We need the mouth of a vacuum screwdriver, 150 a year, that seats the head of an M6 socket screw (10 mm across, 10.22 mm if knurled, 6 mm high) and guides the bit behind it. The bit is 7.94 mm in diameter, turns at 900 rpm, slides through, and has two grooves that pass the air. The part fixes in a tube 16 mm outside with a 12.5 mm socket 19 mm deep, chamfered 0.6 mm at its edge, and to pick up a screw its front dips up to 5.4 mm into a slot 16 mm wide, at least 0.7 mm short of the jaws under the head, with a spring behind it that gives way.

The mouth sees every screw and the bore sees a hard rotating bit, so I turn it from 420 stainless, harden it, and grind the bore and the spigot.

- **Mouth:** 10.3 mm, to take a knurled head with 0.08 mm to spare, and 5 mm deep. The last 1 mm of the head stays outside, so the rim keeps off the jaws.
- **Bore:** 8 mm over the remaining 23 mm, which leaves 0.06 mm on the bit and holds it in line with the socket. The air goes through the bit's grooves, so the bore can stay this close.
- **Outside:** 12 mm at the tip, widening to 15.8 mm over 8 mm. At 5.4 mm depth it is 14.6 mm, which clears the slot by 0.7 mm a side.
- **Spigot:** 12.46 mm by 18 mm, bonded in the tube, with a 0.5 mm radius at the shoulder against cracks in hardening.

The part in build123d (millimetres):

```python
"""Nozzle."""

from dataclasses import dataclass, field
from build123d import *

REAR = (1, 0, 0)
LEAD_IN = 0.3
SLIP = 0.04  # off a shaft that slips or runs in its bore
NOZZLE_L = 28
NOZZLE_TIP = 12
NOZZLE_CONE = 8
NOZZLE_HEAD = 10
MOUTH_D, MOUTH_DEPTH = 10.3, 5  # takes the head of ISO 4762 M6, plain or knurled
TUBE_D = 16
TUBE_SOCKET = 12.5
BIT_D = 8


def outline(corners, plane=Plane.XY):
    """A polygon; a third number on a corner is its radius, or its chamfer if negative."""
    with BuildSketch(plane) as sketch:
        Polygon(*[c[:2] for c in corners], align=None)
        for u, v, size in (c for c in corners if len(c) == 3 and c[2]):
            corner = sketch.vertices().sort_by_distance((u, v, 0))[0]
            fillet(corner, size) if size > 0 else chamfer(corner, -size)
    return sketch.sketch


def rectangle(u0, u1, v0, v1, corner=0):
    return [(u0, v0, corner), (u1, v0, corner), (u1, v1, corner), (u0, v1, corner)]


def boss(d, start, way, length, mode=Mode.ADD):
    with Locations(Plane(start, z_dir=way)):
        Cylinder(d / 2, length, align=(Align.CENTER, Align.CENTER, Align.MIN), mode=mode)


@dataclass
class Turned:
    """A round piece along x: outside and inside as (x, diameter, corner), grooves as (from, to, diameter), threads as (from, to, diameter, pitch)."""
    outside: list
    inside: list = field(default_factory=list)
    grooves: list = field(default_factory=list)
    recesses: list = field(default_factory=list)
    male: list = field(default_factory=list)
    female: list = field(default_factory=list)

    @property
    def length(self):
        return self.outside[-1][0] - self.outside[0][0]

    def section(self):
        inside = self.inside or [(self.outside[0][0], 0), (self.outside[-1][0], 0)]
        return outline([(x, d / 2, *corner) for x, d, *corner in self.outside + inside[::-1]])

    @property
    def threads(self):
        return [{"male": male, "d": d, "pitch": pitch, "from": [a, 0, 0], "to": [b, 0, 0]} for male, group in ((True, self.male), (False, self.female)) for a, b, d, pitch in group]


def turn(shape):
    revolve(shape.section(), Axis.X)
    for x0, x1, d in shape.grooves:
        revolve(outline(rectangle(x0, x1, d / 2, d)), Axis.X, mode=Mode.SUBTRACT)
    for x0, x1, d in shape.recesses:
        boss(d, (x0, 0, 0), REAR, x1 - x0, Mode.SUBTRACT)


NOZZLE = Turned([(0, NOZZLE_TIP), (NOZZLE_CONE, TUBE_D - 0.2), (NOZZLE_HEAD, TUBE_D - 0.2), (NOZZLE_HEAD, TUBE_SOCKET - SLIP, 0.5), (NOZZLE_L, TUBE_SOCKET - SLIP, -0.4)],
                [(0, MOUTH_D, -LEAD_IN), (MOUTH_DEPTH, MOUTH_D), (MOUTH_DEPTH, BIT_D), (NOZZLE_L, BIT_D, -LEAD_IN)])

with BuildPart() as nozzle:
    turn(NOZZLE)

result = nozzle.part
```
